A 9 litre hydrogen cylinder lies crosswise in a vehicle's gas box. If the vehicle is knocked from the side, the cylinder must not slide toward its valve and load the pipes. Design the stop at the neck end.

Datum: the cylinder's axis, and the plane of its shoulder.

- The neck is 34 mm in diameter and 24 mm long; a larger valve body follows it.
- A rubber ring, 35 x 60 x 4 mm, goes between shoulder and stop, squeezed to 3 mm.
- The box walls are 2 mm aluminium, their inner faces 133 mm each side of the axis. Each has two 5.5 mm holes, 25 mm above and below the axis and 35 mm from the shoulder toward the valve.
- Cylinder and valve weigh 5.65 kg and must be held at 10 g, 555 N.

The box is ventilated with outside air. 100 a year.

The stop spans the box from wall to wall, so the knock goes into both walls and none of it into the pipes. It is a channel: a back across the cylinder's shoulder and a flange along each wall, laser cut and bent from one S355 plate and zinc plated.

A 36 mm hole passes the neck with 1 mm all round. The back is 80 mm high, so the rubber ring lies fully on it.

At the hole, 44 mm of height remains. Taken as simply supported, 555 N over 261 mm bends it with 36 N m. With 5 mm plate that is about 200 MPa; 3 mm would see about 550 MPa and yield.

The flanges are 42 mm deep and point toward the valve, to reach the walls' holes. They are tapped M5 through their full 5 mm, so the screws go in from outside and nobody has to hold a nut beside the cylinder.

The part in build123d (millimetres):

```python
"""Neck plate. Stops the cylinder at its shoulder, so that a jolt doesn't load the pipes.

The cylinder's axis lies along y at x = 0, z = 345; its shoulder is at y = -174 and its valve toward -y.
"""

from build123d import *

SHEET = 2
GAS_HALF = 135
TANK_Z = 345
TANK_NECK_Y = -198
NECK_D = 34
NECK_LENGTH = 24
PAD_T = 4
PAD_SQUEEZE = 1
NECK_PLATE = dict(t=5, r=10, z=(305, 385), flange=42, screws=(320, 370))
NECK_PLATE_Y = TANK_NECK_Y + NECK_LENGTH - PAD_T + PAD_SQUEEZE


def on(point, z=(0, 0, 1), x=None):
    """A place at point with its z axis, and its x axis if that matters."""
    return Location(Plane(origin=point, z_dir=z, x_dir=x))


def folded(points, thickness, radius, plane=Plane.XZ):
    """The section of a bent sheet along its middle line, with the inside radius given."""
    with BuildSketch(plane) as sketch:
        with BuildLine():
            FilletPolyline(*points, radius=radius + thickness / 2)
        trace(line_width=thickness)
    return sketch.sketch


DOWN = (Align.CENTER, Align.CENTER, Align.MAX)
CUT = Mode.SUBTRACT
PLATE_SCREW_INSET = 10


def cross_plate(plate, back):
    """A channel from wall to wall, its back at that y and its tapped flanges toward -y."""
    t, (low, high) = plate["t"], plate["z"]
    x, y, toe = GAS_HALF - SHEET - t / 2, back - t / 2, back - plate["flange"]
    with BuildPart() as channel:
        extrude(folded([(-x, toe), (-x, y), (x, y), (x, toe)], t, plate["r"], Plane.XY.offset(low)), high - low, dir=(0, 0, 1))
        with Locations(*[on((0, toe + PLATE_SCREW_INSET, z), (1, 0, 0)) for z in plate["screws"]]):
            Cylinder(2.5, 2 * GAS_HALF, mode=CUT)  # M5
    return channel.part


with BuildPart() as plate:
    add(cross_plate(NECK_PLATE, NECK_PLATE_Y))
    with Locations(on((0, NECK_PLATE_Y, TANK_Z), (0, 1, 0))):
        Cylinder(NECK_D / 2 + 1, NECK_PLATE["t"], align=DOWN, mode=CUT)

result = plate.part
```
